We need a conductor that takes one pole's 1600 A from the moving contact's braids, through the breaker's insulating rear wall, to a terminal. Distances run rearward from the wall's inner face; heights are from the axis of its 40.3 mm square window.

The wall is 5 mm thick. Behind it sit a current sensor (42 mm window, no force allowed) and a cover (40.3 mm window from 25.5 to 31 mm). The braids are welded on 10 mm ahead of the wall, 6 to 22 mm below the axis. Two M5 screws come through the wall at ±12 mm, 27 mm below the axis, and reach 7 mm past it.

The terminal bears at 31.5 mm. Its four M6 screws, on a 28.4 mm square, reach in 13.5 mm with 6 kN each. A fault pushes it sideways with 5.2 kN, 32.5 mm further back. 12,000 a year, indoors.

A 40 mm square bar fits the two tight windows with 0.15 mm a side and the sensor's with 1 mm, so a fault's push goes into wall and cover and misses the sensor. It carries 1600 A / 1600 mm² = 1 A/mm².

It is milled from copper bar in one piece with a foot 10 mm thick that reaches 14 mm below the bar. The foot bears on the wall's inside and takes the two M5 threads. Its front is flush with the bar's, so the braids' weld can run 2 mm onto it.

The terminal's threads are blind and 16.5 mm deep, 3 mm more than the screws need. The fault adds 5200 x 32.5 / (2 x 28.4) = 3.0 kN at each pulled screw, half the preload, so the joint stays shut.

It is silver-plated, so that its joint with the terminal keeps a low resistance.

The part in CadQuery (millimetres):

```python
"""Lower conductor. y runs to the rear, with the wall's inner face at y = 158; z runs up from the axis of the wall's window."""

from math import radians, tan
import cadquery as cq

SIDES = (-1, 1)
BACK = 186
BAR = 40
COLLAR_END = BACK + 3
BAR_END = COLLAR_END + 0.5
LOWER_FACE = 148
FOOT_T = 10
LOWER_FOOT = 14
LOWER_SCREWS = [(-12, -27), (12, -27)]
ADAPTER_SCREWS = [(a * 14.2, b * 14.2) for a in SIDES for b in SIDES]  # a square, so that the terminal can be turned upright
ADAPTER_THREAD = 16.5

PITCH = {3: 0.5, 4: 0.7, 5: 0.8, 6: 1}


def tapped_hole(d, depth):
    """The room of a blind tapped hole along -y, with the tap drill's run-out and point."""
    core, end = (d - PITCH[d]) / 2, depth + 2 * PITCH[d]
    return (
        cq.Workplane("XY")
        .polyline([(0, 0), (d / 2, 0), (d / 2, -depth), (core, -depth), (core, -end), (0, -end - core * tan(radians(20)))])
        .close()
        .revolve(360, (0, 0), (0, 1))
    )


# a bar through the rear wall, with a foot that bears on the wall's inside
s = BAR / 2
conductor = (
    cq.Workplane("YZ")
    .polyline([
        (LOWER_FACE, s),
        (BAR_END, s),
        (BAR_END, -s),
        (LOWER_FACE + FOOT_T, -s),
        (LOWER_FACE + FOOT_T, -s - LOWER_FOOT),
        (LOWER_FACE, -s - LOWER_FOOT),
    ])
    .close()
    .extrude(BAR / 2, both=True)
)

thread = tapped_hole(6, ADAPTER_THREAD)
for x, z in ADAPTER_SCREWS:
    conductor = conductor.cut(thread.translate((x, BAR_END, z)))

foot_holes = (
    cq.Workplane("XZ", origin=(0, LOWER_FACE + FOOT_T, 0))
    .pushPoints(LOWER_SCREWS)
    .circle(5 / 2)
    .extrude(FOOT_T)
)
conductor = conductor.cut(foot_holes)

result = conductor
```
